A round lithium cell, 18.5 mm across and 42 g, lies on a foam pad along the wall of a small pump unit. It has to be kept down in use and while the case is open for service. Take the top of the screw boss as the datum height. The cell's axis is 0.6 mm above it and 15.5 mm to the side, and a 2.9 mm screw goes into the boss. On its far side the cell is less than 1 mm from the case wall. Wires cross 13.5 mm above the datum. The pad is squeezed by about a third of its 2 mm. Ribs on the lid, 0.2 mm off the cell, take it in a hard fall. Plan for 20,000 a year.

With under 1 mm between cell and wall there is no room for a second screw, so the clamp is a hook with one ear. It is moulded in ABS, which doesn't conduct and won't cut the cell's sleeve.

The strap is 2 mm thick, 14.5 wide at its top and 14.9 at its foot, and follows the cell's 9.25 mm radius. It ends 6 mm past the cell's axis, far enough over the top to press the cell onto its foam, and short of the wall. Its top is 11.9 mm above the boss, below the wires.

The ear has a 3.2 mm hole for the 2.9 screw. The inside opens downward by 2° on the ear's side, so the core draws out and the clamp drops over the cell. The lid's ribs take the hard fall, so the strap needs no stiffening ribs.

The model, in CadQuery:

```python
"""Cell clamp."""

import math
import cadquery as cq

DRAFT = 1
CLEAR_D = 3.2
LUG_Z = 14
CELL_AT = (-5, -45, 14.6)
CELL_D = 18.5
CELL_EAR = 15.5
CLAMP_T = 2
EAR = 3.5
WIDTH = 14


def sin(angle):
    return math.sin(math.radians(angle))


def cos(angle):
    return math.cos(math.radians(angle))


def tan(angle):
    return math.tan(math.radians(angle))


def rib(root, tip, w, l, draft):
    """A rib along Z, w by l at its tip and wider toward its root."""
    more = 2 * abs(tip - root) * tan(draft)
    return (
        cq.Workplane("XY", origin=(0, 0, root))
        .rect(w + more, l + more)
        .workplane(offset=tip - root)
        .rect(w, l)
        .loft(ruled=True)
    )


def arch(radius, centre):
    """A round top on sides that open downward."""
    x, z = radius * cos(2), centre + radius * sin(2)
    return (
        cq.Workplane("XZ")
        .moveTo(x + 20 * tan(2), z - 20)
        .lineTo(x, z)
        .threePointArc((0, centre + radius), (-x, z))
        .lineTo(-x - 20 * tan(2), z - 20)
        .close()
        .extrude(WIDTH / 2 + 1, both=True)
    )


centre = CELL_AT[2] - LUG_Z

# A strap over the cell, with a screw ear at the level of the lugs
ear = (
    cq.Workplane("XZ")
    .rect(CELL_EAR + EAR, CLAMP_T, centered=False)
    .extrude(WIDTH / 2 + 1, both=True)
)
strap = (
    arch(CELL_D / 2 + CLAMP_T, centre)
    .union(ear)
    .cut(arch(CELL_D / 2, centre))
    .intersect(rib(0, 25, 100, WIDTH, DRAFT))
)
screw_hole = (
    cq.Workplane("XY", origin=(CELL_EAR, 0, 0))
    .circle(CLEAR_D / 2)
    .extrude(2 * CLAMP_T + 1, both=True)
)

# The far side of the strap is cut away along a drafted plane
far_side = (
    cq.Workplane("XZ")
    .polyline([
        (-6 - 20 * tan(DRAFT), -20),
        (-6 + 20 * tan(DRAFT), 20),
        (-20, 20),
        (-20, -20),
    ])
    .close()
    .extrude(WIDTH, both=True)
)

result = strap.cut(screw_hole).cut(far_side)
```
